This part turns a small robot arm on its base. Take z = 0 as the plane over the beads it rolls on, centred on the turning axis.

Below it are five beads at 38 mm radius, with up to 28 N on one. The fixed base's top is at z = −2.05 mm, with a 19 mm bore. In that bore stands the servo's output: a 24-tooth spline of 5.8 mm diameter, from z = −4.05 to −0.25 mm, on a 13 mm boss. Its end may stray 0.5 mm in height. It drives with up to 0.59 N m and takes a 2.5 mm tapping screw with a 4.8 mm head, which holds the turntable down against 26 N.

On top sits a sheet bracket 1.52 mm thick with an 8 mm bore and four 2.3 mm holes on a 16.7 mm circle, for 2-56 × 6.35 mm screws with nuts 1.6 mm high.

Used indoors. We need 2,000 a year.

The load comes down on the beads and the torque comes up through a small spline, so this is a flat disc with a splined hub, moulded in ABS. It is 92 mm across, well beyond the beads' track, and 3.5 mm thick.

The hub is 10 mm in diameter and reaches 3.4 mm down. About 2.6 mm of full tooth engages: 590 / 2.9 = 203 N over half the spline's circumference is 203 / (9.1 × 2.6) = 9 MPa of shear, which ABS bears. A 0.8 mm fillet joins hub and disc.

The socket's floor lies 0.6 mm above the spline's end. With 0.5 mm of stray height, the disc still lands on the beads first. A 1.3 mm web over the socket takes the centre screw's pull, and its head sits in a recess above.

The bracket's screws enter from below with their heads sunk 0.8 mm. That widens their gap to the base to about 1.2 mm and lets the 6.35 mm screws fill their nuts.

CAD program (build123d, mm):

```python
"""Turntable."""

import math
from collections import namedtuple
from build123d import *

PATTERN_D = 16.7
PATTERN_HOLE = 2.3
PATTERN_R = PATTERN_D / 2
Servo = namedtuple("Servo", "length width corner axis down up top top_length top_width label boss_d boss_top lugs lug_t pitch_x pitch_y spline_d teeth spline_top")
MEDIUM = Servo(39.8, 19.8, 1.5, 9.8, 27, 7.5, 10, 25, 17.4, -0.2, 13, 11, 53.4, 2.5, 48, 10, 5.8, 24, 14.8)  # HS-485HB
SPLINE_TOOTH = 0.35
SPLINE_CREST_R = 0.15
SPLINE_PRESS = 0.04
SPLINE_LEAD_IN = 0.5
SHELL_H = 42
SHELL_EDGE_R = 0.8
BEAD_BAND_D = 5.7
PIN_D = 1.59
BASE_LUG_Z = 29
TABLE_D, TABLE_T, TABLE_HUB_D, TABLE_HUB_DROP, TABLE_HOLE_CIRCLE = 92, 3.5, 10, 3.4, 60
TABLE_HEAD_D, TABLE_HEAD_DEPTH, HORN_SCREW_ROOM, HORN_SCREW_HOLE, SPLINE_WEB = 4.8, 0.8, 5.6, 2.8, 1.3
TABLE_FLOAT = 0.6  # over the spline's end, more than servo, shell and beads stray together, so that the turntable comes down on the beads
DRAFT = 1
PIN_Z = SHELL_H - PIN_D / 2
TABLE_Z = PIN_Z + BEAD_BAND_D / 2
TABLE_SOCKET = BASE_LUG_Z + MEDIUM.spline_top + TABLE_FLOAT - TABLE_Z  # the socket's floor, from the turntable's underside
ON_FLOOR = (Align.CENTER, Align.CENTER, Align.MIN)


def spline(servo, press=0):
    """The servo's toothed output, and the sockets that fit it. The crests are round, so that they leave no sharp notch in a hub."""
    with BuildSketch() as teeth:
        turns = [((servo.spline_d - press) / 2 - SPLINE_CREST_R - SPLINE_TOOTH * (k % 2), math.pi * k / servo.teeth) for k in range(2 * servo.teeth)]
        Polygon(*[(r * math.cos(a), r * math.sin(a)) for r, a in turns], align=None)
        offset(amount=SPLINE_CREST_R)
    return teeth.sketch


def spline_mouth(servo):
    """The lead-in of a socket, from its mouth at z = 0."""
    tips = servo.spline_d / 2 - SPLINE_TOOTH - SPLINE_PRESS
    with BuildPart() as mouth:
        Cone(tips + SPLINE_LEAD_IN, tips, SPLINE_LEAD_IN, align=ON_FLOOR)
    return mouth.part


with BuildPart() as table:
    with BuildSketch():
        Circle(TABLE_D / 2)
    extrude(amount=TABLE_T, taper=DRAFT)
    fillet(table.edges().group_by(Axis.Z)[-1], SHELL_EDGE_R)
    with BuildSketch():
        Circle(TABLE_HUB_D / 2)
    extrude(amount=-TABLE_HUB_DROP, taper=DRAFT)
    fillet(table.edges().filter_by(GeomType.CIRCLE).filter_by_position(Axis.Z, 0, 0).sort_by(SortBy.RADIUS)[0], SHELL_EDGE_R)
    with BuildSketch(Plane.XY.offset(TABLE_SOCKET)):
        add(spline(MEDIUM, SPLINE_PRESS))
    extrude(amount=-TABLE_SOCKET - TABLE_HUB_DROP, mode=Mode.SUBTRACT)
    with Locations((0, 0, -TABLE_HUB_DROP)):
        add(spline_mouth(MEDIUM), mode=Mode.SUBTRACT)
    with BuildSketch(Plane.XY.offset(TABLE_SOCKET + SPLINE_WEB)):
        Circle(HORN_SCREW_ROOM / 2)
    extrude(amount=TABLE_T, mode=Mode.SUBTRACT)
    Hole(HORN_SCREW_HOLE / 2)
    with PolarLocations(PATTERN_R, 4):  # the bracket's screws, with their heads sunk in from below
        Hole(PATTERN_HOLE / 2)
        Cylinder(TABLE_HEAD_D / 2, TABLE_HEAD_DEPTH, align=ON_FLOOR, mode=Mode.SUBTRACT)
    with PolarLocations(TABLE_HOLE_CIRCLE / 2, 2):
        Hole(PATTERN_HOLE / 2)

result = table.part
```
